The rear shell of a tilting camera ball, 38 mm across, has to close the ball and keep its servo in place. Coordinates from the ball's centre: x to the craft's left, y up, z forward. The joint with the front shell is at z 0.

Two 6 mm journals on the x axis carry the ball, half in each shell. The brackets begin 15.6 mm out. A fixed dish of 20.4 mm radius lies behind.

Inside, a carrier plate has its rear face at z 4.1, with holes at x, y = -9, 9 and 9, -9. Screws of 1.4 x 6 mm pass through it from behind into the front shell. The servo rests against that plate and fills x -10.5 to 3.5, y -12 to 4, back to z -4.1. It turns the ball with up to 30 N mm about x.

LED light must show through the shell. 100,000 of them a year.

The shell has to pass light and still hide the servo, so it is smoke-tinted polycarbonate, injection moulded. Its radius is 19 mm, which leaves 1.4 mm to the dish. Walls are 1.1 mm, thickened to 1.5 mm at the flat sides, where half bores of 6.25 mm ride on the journals.

Two screw wells do most of the work. They run from the back of the ball past the joint to z 4.1 and press on the carrier plate. A 1.2 mm floor lies under each screw's head, so the screw clamps back shell, plate and front shell in one go, and the heads stay inside the ball's outline.

Two ribs, 1 mm wide, end at z -4.1 against the servo's back. Its torque tries to tip it off the plate: 30 N mm over about 10 mm is only 3 N. The servo therefore needs no screws of its own. Wells and ribs all point along z, so the mould opens straight.

The model, in FreeCAD:

```python
"""Pod back."""

import math
import FreeCAD as App
import Part
from FreeCAD import Vector

WALL = 1.2
DRAFT = 1  # degrees
CORE_DRAFT = 0.6  # degrees, on ribs, posts and wells
SMALL, LARGE = 1.4, 1.7  # thread-forming screws
CLEAR = {SMALL: 1.6, LARGE: 2.0}
WELL = {SMALL: 3.1, LARGE: 3.6}
POD_R = 19
POD_WALL = 1.1
POD_FLAT = 15.3
POD_CHEEK = 1.5
JOURNAL_D = 6
JOURNAL_PLAY = 0.25
POD_SCREWS, CARRIER_Z = [(-9, 9), (9, -9)], (4.1, 5.3)
SERVO_X = (-10.5, 3.5)


def slope(degrees):
    return math.tan(math.radians(degrees))


def box(x0, x1, y0, y1, z0, z1, draft=0.0):
    """A block on the rectangle at z0, narrowing toward z1 by draft."""
    ends = []
    for z, by in ((z0, 0), (z1, abs(z1 - z0) * slope(draft))):
        a, b, c, d = x0 + by, x1 - by, y0 + by, y1 - by
        ends.append(Part.makePolygon([Vector(a, c, z), Vector(b, c, z), Vector(b, d, z), Vector(a, d, z), Vector(a, c, z)]))
    return Part.makeLoft(ends, True, True)


def pegs(d, z0, z1, spots, draft=0.0):
    """A round of diameter d at z0 on each spot, narrowing toward z1 by draft."""
    height = abs(z1 - z0)
    way = Vector(0, 0, math.copysign(1, z1 - z0))
    if not draft:
        return [Part.makeCylinder(d / 2, height, Vector(x, y, z0), way) for x, y in spots]
    d1 = d - 2 * height * slope(draft)
    return [Part.makeCone(d / 2, d1 / 2, height, Vector(x, y, z0), way) for x, y in spots]


def ball(r):
    return Part.makeSphere(r).rotated(Vector(0, 0, 0), Vector(0, 0, 1), -90)


def half_ball(way, inset=0.0, cheek=0.0):
    """The ball's front (1) or back (-1) half with its drafted flats, or the room inside it."""
    past = -way * bool(inset)
    flat = POD_FLAT - cheek + abs(past) * slope(DRAFT)
    return ball(POD_R - inset).common(box(-flat, flat, -25, 25, past, way * 25, draft=DRAFT))


def journal_bores():
    return Part.makeCylinder((JOURNAL_D + JOURNAL_PLAY) / 2, 2 * POD_R, Vector(-POD_R, 0, 0), Vector(1, 0, 0))


half = half_ball(-1)
half = half.cut(half_ball(-1, POD_WALL, POD_CHEEK)).cut(journal_bores())

# screw wells, and ribs that hold the servo down
ribs = [box(x - 0.5, x + 0.5, -6, 2, -CARRIER_Z[0], -POD_R, draft=-CORE_DRAFT) for x in (SERVO_X[0] + 3, SERVO_X[1] - 3)]
posts = pegs(WELL[SMALL] + 2, CARRIER_Z[0], -POD_R, POD_SCREWS, -CORE_DRAFT)
for rib in ribs + posts:
    half = half.fuse(rib.common(ball(POD_R - POD_WALL / 2)))
half = half.removeSplitter()

wells = pegs(WELL[SMALL] - 0.1, CARRIER_Z[0] - WALL, -POD_R, POD_SCREWS, -CORE_DRAFT)
for hole in wells + pegs(CLEAR[SMALL], 0, CARRIER_Z[0], POD_SCREWS):
    half = half.cut(hole)

result = half.removeSplitter()
Part.show(result)
```
